- The moving work surface of a glue-dispensing robot. Users fix their own fixtures anywhere on it, on plates up to 180 × 160 mm.
- Datum: middle of the work field, at the height of the two ledges that carry the table.
- Ledges: 10 mm wide, centred 75 mm left and right, running from 40 mm ahead of the middle to 95 mm behind it.
- In each ledge: a 5 mm m6 dowel, 6 mm proud, 53 mm behind the middle, and clearance holes for M5 screws 19 and 87 mm behind it. The screws' threads are in the carriage, 16 mm under the ledges' tops.
- Above: the nozzles come down to 11 mm over the ledges.
- Below: a fixed sheet cover lies 4 mm under the ledges' tops, with screw heads up to 1.7 mm proud.
- Load: 100 N anywhere, moved at 500 mm/s. It must return to the same place after removal.
- Hot glue drips on it and is scraped off.
- 300 a year.

Only 11 mm lies between the ledges and the lowest nozzle position, so the table is a plain plate 10 mm thick. At 210 × 190 mm it leaves a margin round the largest fixture.

The front 55 mm overhangs the ledges, and the nearest screws hold the table down 59 mm behind the ledges' front ends. With 100 N on the edge it bends 100 × 55² × (55 + 59) / (3 × 69,000 × 17,500) = 0.0095 mm, so no ribs are needed.

It is milled from 6061 on a vacuum table, faced on both sides and anodised. Fifty-six M4 threads on a 25 mm grid take fixtures, and one more thread serves a work stop. The holes go right through, so a fixture screw may stand out below by at most 2 mm.

Four M5 screws go down through the ledges, their heads sunk 7 mm to stay clear of fixtures. A reamed hole and a slot underneath, 150 mm apart, fit dowels in the ledges and bring the table back to its place, within about 0.03 mm at the dowels. In two round H7 holes an m6 dowel would have anything from 0.008 mm of play to 0.012 mm of interference. So the table might grip its dowels and draw them out of the ledges, and a few hundredths between the holes' spacing and the dowels' would jam it. The left hole is therefore reamed to 5.02 mm, so that it slides on its dowel, and the right one is a slot that points at the left one, 5.03 mm wide and with 0.5 mm of room each way along it. Both are plugged while the table is anodised, as the coat would narrow them by about 0.01 mm.

CAD program (CadQuery, mm):

```python
"""Table. The origin is the middle of its top, 10 mm above the ledges; y points to the back."""

import cadquery as cq

DOWEL_D, DOWEL_L, DOWEL_LEAD = 5, 12, 0.4
DOWEL_REAM = DOWEL_D + 0.02  # slides on an m6 dowel; hole and slot are plugged for anodising
DOWEL_SLOT_W, DOWEL_SLOT_PLAY = DOWEL_D + 0.03, 0.5  # a sliding fit across, and so much room each way along it
DOWEL_HOLE = DOWEL_L / 2 + 0.5
SADDLE_W = 160
CHEEK_W = 10
TABLE_W, TABLE_D, TABLE_T = 210, 190, 10
TABLE_AHEAD = 71  # of the carriage under the ledges, so that all of it passes under the nozzles
TABLE_GRID, TABLE_HOLES, TABLE_STOPS = 25, (8, 7), [(-100, -22), (-62.5, 75)]
CLEARANCE = {5: 5.5}
COUNTERBORE = {5: 9.5}

DOWEL_X = (SADDLE_W - CHEEK_W) / 2
DOWEL_Y = TABLE_AHEAD - 18
TABLE_SUNK = 7
TABLE_BOLTS = [(x, DOWEL_Y + y) for x in (-DOWEL_X, DOWEL_X) for y in (-34, 34)]


def mouth(x):
    """Selects the edges around the dowel's hole or slot at x."""
    return cq.selectors.BoxSelector(
        (x - DOWEL_D, DOWEL_Y - DOWEL_D, -TABLE_T - 1), (x + DOWEL_D, DOWEL_Y + DOWEL_D, -TABLE_T + 1)
    )


table = (
    cq.Workplane("XY")
    .rect(TABLE_W, TABLE_D)
    .extrude(-TABLE_T)
    .edges("|Z")
    .fillet(2)
    .faces(">Z")
    .workplane(origin=(0, 0, 0))
    .rarray(TABLE_GRID, TABLE_GRID, *TABLE_HOLES)  # M4 for fixtures
    .hole(4)
    .pushPoints(TABLE_STOPS)
    .hole(4)
    .pushPoints(TABLE_BOLTS)
    .cboreHole(CLEARANCE[5], COUNTERBORE[5], TABLE_SUNK)
)

underside = cq.Workplane("XY", origin=(0, DOWEL_Y, -TABLE_T))
left = underside.center(-DOWEL_X, 0).circle(DOWEL_REAM / 2).extrude(DOWEL_HOLE)
# points at the left hole, and leaves the dowels' distance free
right = (
    cq.Workplane("XY", origin=(DOWEL_X, DOWEL_Y, -TABLE_T))
    .slot2D(2 * DOWEL_SLOT_PLAY + DOWEL_SLOT_W, DOWEL_SLOT_W)
    .extrude(DOWEL_HOLE)
)
table = (
    table.cut(left)
    .cut(right)
    .faces("<Z")
    .edges(mouth(-DOWEL_X) + mouth(DOWEL_X))
    .chamfer(DOWEL_LEAD)
)

result = table
```
